- The only control of a toy robot: a child presses it to start and stop. It should stand out on a dark panel.
- Datum: the button's axis, z = 0 on top of the switch's case, which is 8.5 mm square.
- Switch: the plunger's tip is 3 x 2.5 mm and stands at z = 5 when off; below z = 2.5 it is 4 mm square. Full stroke 2.5 mm.
- Panel: guide bore 23.0 mm at the top, 23.1 mm at its lower end at z = 13.8, where a 0.3 mm lead-in begins. The panel's top face is at z = 19.5.
- Lid: a cross-shaped opening, 8.9 mm over arms 1.5 mm wide, from z = 7.9 to 9.5. Above it the space is free up to the panel.
- The button must not turn or fall out, and must still reach a switch that sits 0.6 mm low.
- Loads: about 3 N in use, 50 N at worst.
- 200,000 a year.

Three neighbours settle this piece: a bore that guides it, a cross that keys it and a switch that stops it. It is moulded in ABS and painted light grey, to stand out on the dark panel.

- The cap is 22.6 mm across, at least 0.2 mm clear in the bore, and stands 1 mm above the panel.
- A 26 mm flange, 1.2 mm thick, catches under the bore and keeps the button in. Below it 3.1 mm is free: the 2.3 mm stroke, 0.6 mm for a low switch and 0.2 mm to spare.
- The cross-shaped stem runs in the lid's opening, so the button cannot turn.
- A notch 4.6 mm square in the stem's end straddles the plunger. In use the notch's roof presses the tip. After 2.3 mm four feet land on the case, to spare the plunger. They have about 7 mm² in all: 50 N / 7 mm² = 7 MPa.
- The feet end at z = 2.3, which makes the notch 2.7 mm deep: they land 2.7 - 2.5 = 0.2 mm before the plunger bottoms. With a notch only 2.5 mm deep they land just as it bottoms, and one moulded slightly shallow puts the whole 50 N on the plunger. The longer feet leave the plunger 2.3 mm of stroke, and a sample switch must be tried to see that it still latches and releases there.
- The gate is on the flange, out of sight.

CAD program (CadQuery, mm):

```python
"""Button. The brief's datum, the top of the switch's case, is at z = 44.5 here."""

import math
import cadquery as cq

WALL = 1.6
FINE_DRAFT = 0.6  # ribs, posts and bores
INSIDE_R = 0.6  # inside corners
ROOT_R = WALL / 4
RIM_Z = 54
BUTTON_D = 22.6
BUTTON_Z = 65
BUTTON_TRAVEL = 2.5
FLANGE_D, FLANGE_T, FLANGE_SPARE = 26, 1.2, 0.6  # the spare room lets the button reach a switch that sits low
FLANGE_ROOT_R = 0.5  # lies within the lead-in of the panel's collar
COLLAR_Z = RIM_Z + FLANGE_SPARE + BUTTON_TRAVEL + FLANGE_T
STEM_W, STEM_T, STEM_NOTCH = 8.5, 1.1, 4.6  # cross-shaped stem that keys the button
BOARD_T = 1.6
BOARD_Z = 34.4
BOARD_TOP = BOARD_Z + BOARD_T
SWITCH_H = 8.5
PLUNGER_H = 5
FOOT_SPARE = 0.2  # the stem's feet land this much before the plunger bottoms
STEM_Z, STEM_FOOT_Z = BOARD_TOP + SWITCH_H + PLUNGER_H, BOARD_TOP + SWITCH_H + BUTTON_TRAVEL - FOOT_SPARE


def lean(height, draft=FINE_DRAFT):
    return abs(height) * math.tan(math.radians(draft))


def edges_within(half, z):
    """Selects the edges that lie at the height z, no further than half from the axis in x and y."""
    return cq.selectors.BoxSelector((-half, -half, z - 0.1), (half, half, z + 0.1), boundingbox=True)


def cross_sketch(grow=0.0):
    return (
        cq.Sketch()
        .rect(STEM_W + grow, STEM_T + grow)
        .rect(STEM_T + grow, STEM_W + grow)
        .clean()
        .vertices(cq.selectors.BoxSelector((-STEM_T, -STEM_T, -1), (STEM_T, STEM_T, 1)))
        .fillet(INSIDE_R - grow / 2)
    )


def make_button():
    foot, r = COLLAR_Z - FLANGE_T, BUTTON_D / 2
    roof = BUTTON_Z - WALL
    button = (
        cq.Workplane("XZ")
        .polyline([
            (0, foot),
            (FLANGE_D / 2, foot),
            (FLANGE_D / 2, COLLAR_Z),
            (r, COLLAR_Z),
            (r - lean(BUTTON_Z - COLLAR_Z), BUTTON_Z),
            (0, BUTTON_Z),
        ])
        .close()
        .revolve(360, (0, 0, 0), (0, 1, 0))
    )
    button = button.edges(">Z").fillet(1)
    button = button.edges(edges_within(r + 0.5, COLLAR_Z)).fillet(FLANGE_ROOT_R)

    bore = (
        cq.Workplane("XY", origin=(0, 0, foot))
        .circle((BUTTON_D - 3) / 2 + lean(roof - foot))
        .extrude(roof - foot, taper=FINE_DRAFT)
        .faces(">Z").edges().fillet(INSIDE_R)
    )
    button = button.cut(bore)

    # the stem rests on the switch's plunger; just before that bottoms, its four feet land on the switch's case
    stem_h = roof - STEM_FOOT_Z
    stem = (
        cq.Workplane("XY", origin=(0, 0, STEM_FOOT_Z))
        .placeSketch(
            cross_sketch(0.2 - 2 * lean(stem_h)),
            cross_sketch(0.2).moved(cq.Location(cq.Vector(0, 0, stem_h))),
        )
        .loft()
    )
    button = button.union(stem)
    button = button.edges(edges_within(STEM_W / 2 + 0.3, roof)).fillet(ROOT_R)

    notch = (
        cq.Workplane("XY", origin=(0, 0, STEM_FOOT_Z))
        .rect(STEM_NOTCH, STEM_NOTCH)
        .extrude(STEM_Z - STEM_FOOT_Z, taper=FINE_DRAFT)
    )
    return button.cut(notch)


result = make_button()
```
